Outer half of a toy robot's right arm: round shoulder, slim elbow, fat forearm. The two halves meet in the plane of the arm's swing. Positions are from the shoulder axis, in that plane.
- Inner half: two 2.2 mm tapping screws come through it and enter this half by 6.5 mm, at 5.3 mm behind and 6.4 above, and at 26.3 ahead and 12.8 below. It also has a locating hole, 2.1 mm across and 6 deep, 4.6 ahead and 5.5 below.
- Hand: clear plastic, trapped between the halves. The forearm's axis passes 15.2 mm below the shoulder and rises 5.3 degrees forward. The hand's flange starts 39.3 mm along it: 23.4 mm across, 1.2 thick, on a 22 mm neck. One flat, 11.1 mm from the axis, faces outward and 8.5 degrees down; the hand must not turn.
- No fastener may show from outside.
- A child may pull sideways with 90 N, 58 mm from the shoulder.
- 200,000 a year.

With the screws coming from the inner side, this half can have a clean outer face. It is an ABS moulding with 1.4 mm walls, drawn straight out of the parting plane.

The shoulder drum is 25.2 mm across and bulges 8.9 mm outward, which gives the upper screw boss its depth. Both bosses are 4.4 mm across with tapered pilots and a lead-in, and a web ties the upper one to the drum's wall. A 2 mm peg, 3 mm long, enters the other half's hole and lines up the seam.

At the wrist a groove 1.35 mm wide takes the hand's flange, and a lip in front holds it by the neck. A small block in the groove meets the flat and keys the hand.

The elbow is filled to a neck 12 mm across, shared by both halves; the inner half's designer is asked for the same half-round. It is the weak place, and gives up some of the slim look for strength. At 9 mm, even in one solid piece, 90 N would make 90 x 30 / 72 = 38 MPa of bending there, plus 24 MPa of twist, which is more than ABS takes. Halves that are only screwed together also slide on each other, so that two 9 mm half-rounds would count for 35 mm³ instead of 72: 90 x 30 / 35 = 77 MPa of bending alone, about twice the 40 MPa or so that ABS takes.

Screws alone don't do for the 12 mm neck either: it would see 90 x 30 / 82 = 33 MPa of bending and some 23 MPa of twist, about 51 MPa together. So the seam is solvent-welded round the drum, over the whole flat of the neck and along the forearm as far as its screw, clear of the hand. As one piece the neck sees 90 x 30 / 170 = 16 MPa of bending and 10 MPa of twist, 24 MPa together, and stands the pull, provided that the inner half's neck is 12 mm too. A jig holds the halves until the weld has set, and only then do the screws go in, since solvent cracks ABS that is under stress. The strength hangs on the weld, so a few arms of each batch are pulled with 90 N.

The part in build123d (millimetres):

```python
"""Right outer arm."""

import functools
import math
from build123d import *

THIN = 1.4
RIB = 1.2
DRAFT = 0.7
PLAY = 0.15  # a side, between mouldings that slip together
PILOT = 1.7
BOSS_D = 4.4
PIN_D = 2.0
SHOULDER_FACE = 35
ARM_X, ARM_REST = 44.7, 5.3  # from the robot's middle to the plane in which the halves meet, which is x = 0 here; the forearm's rise at mid swing
DRUM_R, DRUM_OUT, DRUM_EDGE = 12.6, 8.9, 4.2
DRUM_SCREW_AT = 8.3
DOWEL_AT = 7.2
FOREARM_DROP, NECK_D, NECK_AT = 15.2, 12, 10  # the neck's flat is solvent-welded to the inner half's; both carry a child's pull
FOREARM = [(7, 5.2), (20, 9.8), (36, 13.2), (40, 12.9), (43, 12)]  # distance ahead of the shoulder, radius
ARM_SCREW_AT, CUFF_LINE = 25, 36
HAND_R = 11
HAND_FLANGE = 11.7
HAND_BACK = 39.3
HAND_SEAT = -8.5


def polar(r, angle, at=(0, 0)):
    return (at[0] + r * math.cos(math.radians(angle)), at[1] + r * math.sin(math.radians(angle)))


XY, YZ = Plane.XY, Plane.YZ


def polygon(corners):
    """A polygon; a third number rounds that corner."""
    points = [c[:2] for c in corners]
    if sum(a[0] * b[1] - a[1] * b[0] for a, b in zip(points, points[1:] + points[:1])) < 0:
        points.reverse()
    with BuildSketch() as sketch:
        Polygon(*points, align=None)
        for corner in corners:
            if len(corner) > 2:
                fillet(sketch.vertices().sort_by_distance((*corner[:2], 0))[0], corner[2])
    return sketch.face()


def rect(x0, x1, y0, y1, r=0):
    return polygon([(x, y, r) if r else (x, y) for x, y in ((x0, y0), (x1, y0), (x1, y1), (x0, y1))])


def oval(length, width, at=(0, 0), angle=0):
    with BuildSketch() as sketch:
        with Locations(at):
            SlotOverall(length, width, rotation=angle)
    return sketch.face()


def prism(plane, face, start, end, draft=DRAFT):
    """The face, laid on the plane at height start and drawn to end; it narrows toward end."""
    laid, way = plane.offset(start) * face, plane.z_dir * math.copysign(1, end - start)
    if laid.normal_at().dot(way) < 0:
        laid = -laid
    return Solid.extrude_taper(laid, way * abs(end - start), draft) if draft else Solid.extrude(laid, way * abs(end - start))


def peg(plane, at, d, start, end, draft=DRAFT):
    """A round boss or core pin, d across at its end and wider toward its start."""
    base = Plane(plane.from_local_coords((*at, start)), x_dir=plane.x_dir, z_dir=plane.z_dir * math.copysign(1, end - start))
    length = abs(end - start)
    if not draft:
        return Solid.make_cylinder(d / 2, length, base)
    return Solid.make_cone(d / 2 + length * math.tan(math.radians(draft)), d / 2, length, base)


def lead_in(plane, at, d, mouth, inward, size=0.3):
    """The chamfer at a hole's mouth."""
    return peg(plane, at, d - 0.1, mouth - inward * 0.1, mouth + inward * (size + 0.05), 45)


def turned(plane, corners, angle=360):
    """A profile of radius and height, revolved about the plane's normal."""
    return plane * Solid.revolve(Plane.XZ * polygon(corners), angle, Axis.Z)


def clipped(shape, room, less=()):
    """What lies of a rib or boss inside a shell."""
    with BuildPart() as part:
        add(shape)
        if less:
            add(list(less), mode=Mode.SUBTRACT)
        add(room, mode=Mode.INTERSECT)
    return part.part


FOREARM_AXIS = Plane((0, *polar(FOREARM_DROP, 270 - ARM_REST)), x_dir=(1, 0, 0), z_dir=(0, *polar(1, 180 - ARM_REST)))
ARM_SCREW = tuple(FOREARM_AXIS.from_local_coords((0, 0, ARM_SCREW_AT)))[1:]
DRUM_IN = SHOULDER_FACE + PLAY - ARM_X
DRUM_SCREW, DOWEL = polar(DRUM_SCREW_AT, 50), polar(DOWEL_AT, 230)


def forearm(wall, side):
    elbow, waist, cuff, taper, wrist = ((r - wall, s) for s, r in FOREARM)
    with BuildPart() as body:
        with BuildSketch(Plane.YZ) as profile:
            with BuildLine():
                elbow = (elbow[0] + 0.4 * wall, elbow[1] + wall)
                Line((0, elbow[1] - 0.3), elbow)
                if wall < THIN:
                    Spline(elbow, waist, cuff, taper, wrist)
                    Polyline(wrist, (0, wrist[1]), (0, elbow[1] - 0.3))
                else:  # a wall closes the room at the wrist
                    Spline(elbow, waist, cuff)
                    Polyline(cuff, (cuff[0], HAND_BACK - THIN - 0.3), (1, HAND_BACK - THIN), (0, HAND_BACK - THIN), (0, elbow[1] - 0.3))
            make_face()
            if not wall:
                fillet(profile.vertices().sort_by_distance((*elbow, 0))[0], 2)
                with Locations((cuff[0] + 0.12, CUFF_LINE)):
                    Circle(0.4, mode=Mode.SUBTRACT)
        revolve(axis=Axis((0, 0, 0), (0, 0, -side)), revolution_arc=180)
    return FOREARM_AXIS * body.part


def drum(wall, side):
    end, edge = (DRUM_OUT - wall, DRUM_EDGE - wall) if side > 0 else (DRUM_IN + wall, 1.8 - wall)
    return turned(Plane((0, 0, 0), x_dir=(0, 1, 0), z_dir=(1, 0, 0)), [(0, 0), (DRUM_R - wall, 0), (DRUM_R - 0.5 - wall, end, edge), (0, end)])


def arm_half(side):
    """side 1 is the outer half of the left arm, -1 the inner."""
    with BuildPart() as arm:
        add([drum(0, side), forearm(0, side)])
        neck = FOREARM_AXIS.from_local_coords((0, 0, NECK_AT))
        neck_axis = Plane((0, 0, 0), x_dir=Vector(side, 0, 0).cross(neck), z_dir=neck)
        add(turned(neck_axis, [(0, DRUM_R - 2), (NECK_D / 2, DRUM_R - 2), (NECK_D / 2, neck.length - 2), (0, neck.length - 2)], 180))
        add([drum(THIN, side), forearm(THIN, side)], mode=Mode.SUBTRACT)
        wrist, groove = FOREARM[-1][0], HAND_BACK + RIB + PLAY  # the hand's seat and the groove for its flange
        seat = [(0, HAND_BACK - 0.35), (1, HAND_BACK - 0.35), (HAND_FLANGE + PLAY, HAND_BACK), (HAND_FLANGE + PLAY, groove), (HAND_R + PLAY, groove + 0.04), (HAND_R + PLAY, wrist + 1), (0, wrist + 1)]
        add(turned(Plane(FOREARM_AXIS.origin, x_dir=FOREARM_AXIS.y_dir * -side, z_dir=FOREARM_AXIS.z_dir), seat, 180), mode=Mode.SUBTRACT)
    return arm.part


@functools.cache
def make_left_outer_arm():
    with BuildPart() as half:
        add(arm_half(1))
        add(clipped(prism(YZ, oval(6, 3.4, polar(DRUM_SCREW_AT + 2.5, 50), 50), DRUM_OUT, 0.3), drum(THIN / 2, 1)))  # web
        for at, inside, depth in ((ARM_SCREW, forearm(THIN / 2, 1), 9), (DRUM_SCREW, drum(THIN / 2, 1), DRUM_OUT - THIN)):  # screw bosses
            add(clipped(peg(YZ, at, BOSS_D, 15, 0, 0.55), inside))
            add([peg(YZ, at, PILOT - 0.1, -0.1, depth, 0.55), lead_in(YZ, at, PILOT + 0.2, 0, 1)], mode=Mode.SUBTRACT)
        add(clipped(FOREARM_AXIS * (Rot(0, 0, HAND_SEAT) * prism(XY, rect(HAND_R + 0.1 + PLAY, 15, -6, 6), HAND_BACK - 0.2, HAND_BACK + RIB + 2 * PLAY, 0)), forearm(THIN / 2, 1)))  # keys the hand
        add([peg(YZ, DOWEL, 3, DRUM_OUT - THIN + 0.2, 0), peg(YZ, DOWEL, PIN_D, 0, -3, 0.55)])
    return half.part


part = make_left_outer_arm()

with BuildPart() as other:
    add(part.mirror(YZ))

result = other.part
```
